- End fitting of the rod that links the two steered wheels of a heavy axle. Both ends of the rod should use the same one.
- Datum: the link pin's axis, upright, 60 mm in diameter.
- Between the fork's sides sits a spherical bearing whose ball is 63 mm high, in a steering arm 50 mm thick.
- The arm turns about the pin. At full lock its edge reaches about 130 mm back from the pin along the rod's axis, over a width of 100 mm.
- Behind it is welded either a tube of 76 mm or a threaded stud with a 78 mm collar.
- Pull and push: up to 345 kN.
- The pin has an 80 mm head and cap.
- Quantity: 160 a year.

A fork this heavy can be cut as one U from 100 mm S355 plate by flame, which saves welding cheeks to a base. Flame strays by a millimetre or more through such plate, which is too much for the ball and for the seats of the pin's head and cap. So it leaves 3 mm on the slot's sides and on the cheeks' outer faces, and these are milled to 64 and 112. The pin's bore is machined through both cheeks in one pass so that they line up.

The slot is 64 high, half a millimetre more than the ball on each side. It runs 150 mm back from the pin and so clears the arm by about 20 at full lock. Behind it 30 mm of solid metal takes the weld to tube or stud.

The cheeks are 24 thick. The pin presses on them with 345 kN over 2 x 24 x 60, or 120 MPa. Beside the bore 2 x 24 x 40 mm remains, at 180 MPa. The nose ends 60 mm past the pin's axis, which leaves 30 mm of metal there.

CAD program (build123d, mm):

```python
"""Tie rod fork."""

import math
from functools import cache
from build123d import *

def sin(degrees):
    return math.sin(math.radians(degrees))


def tan(degrees):
    return math.tan(math.radians(degrees))


SKIN = 5
PLATE = 10
LEAD_IN = 1
LINK_PIN = 60
FORK_W, FORK_H, FORK_SLOT, FORK_NOSE, FORK_DEEP, FORK_BASE = 100, 112, 64, 60, 150, 30
CUT = Mode.SUBTRACT


def outline(*corners):
    """A face through corners (u, v), rounded where a corner gives (u, v, radius)."""
    points, runs = [Vector(c[0], c[1]) for c in corners], []
    for k, (p, corner) in enumerate(zip(points, corners)):
        if len(corner) < 3:
            runs.append((p,))
            continue
        a, b = (points[k - 1] - p).normalized(), (points[(k + 1) % len(points)] - p).normalized()
        half, r = a.get_angle(b) / 2, corner[2]
        runs.append((p + a * (r / tan(half)), p + (a + b).normalized() * (r / sin(half) - r), p + b * (r / tan(half))))
    edges = []
    for run, following in zip(runs, runs[1:] + runs[:1]):
        if len(run) == 3:
            edges.append(Edge.make_three_point_arc(*run))
        if (following[0] - run[-1]).length > 1e-6:
            edges.append(Edge.make_line(run[-1], following[0]))
    return Face(Wire(edges))


def stepped(start, *steps):
    """Half section (r, z) of a turned shape from z = start, through steps (diameter, to z); a third number chamfers that step's far end, a fourth its near end."""
    points = []
    for d, end, far, near in [(*s, 0, 0)[:4] for s in steps]:
        way, r = math.copysign(1, end - start), d / 2
        points += [(r - near, start), (r, start + way * abs(near))] if near else [(r, start)]
        points += [(r, end - way * abs(far)), (r - far, end)] if far else [(r, end)]
        start = end
    return points


def turned(outside, inside=None):
    """The face that a turned shape is revolved from."""
    inside = inside or [(0, outside[0][1]), (0, outside[-1][1])]
    return Plane.XZ * outline(*outside, *reversed(inside))


def seat_bore(d, depth):
    """A bore with its lead-in, down from z = 0."""
    return Solid.revolve(turned(stepped(0, (d, -depth, 0, -LEAD_IN))), 360, Axis.Z)


FORK_L = FORK_DEEP + FORK_BASE


def fork_section():
    half = [(-FORK_L, FORK_H / 2, SKIN), (FORK_NOSE, FORK_H / 2, PLATE), (FORK_NOSE, FORK_SLOT / 2), (-FORK_DEEP, FORK_SLOT / 2, PLATE)]
    return Plane.XZ * outline(*half, *[(c[0], -c[1], *c[2:]) for c in reversed(half)])


@cache
def make_tie_rod_fork():
    with BuildPart() as piece:
        extrude(fork_section(), amount=FORK_W / 2, both=True)
        with Locations(Plane.XY.offset(FORK_H / 2)):
            add(seat_bore(LINK_PIN, FORK_H), mode=CUT)
    return piece.part


result = make_tie_rod_fork()
```
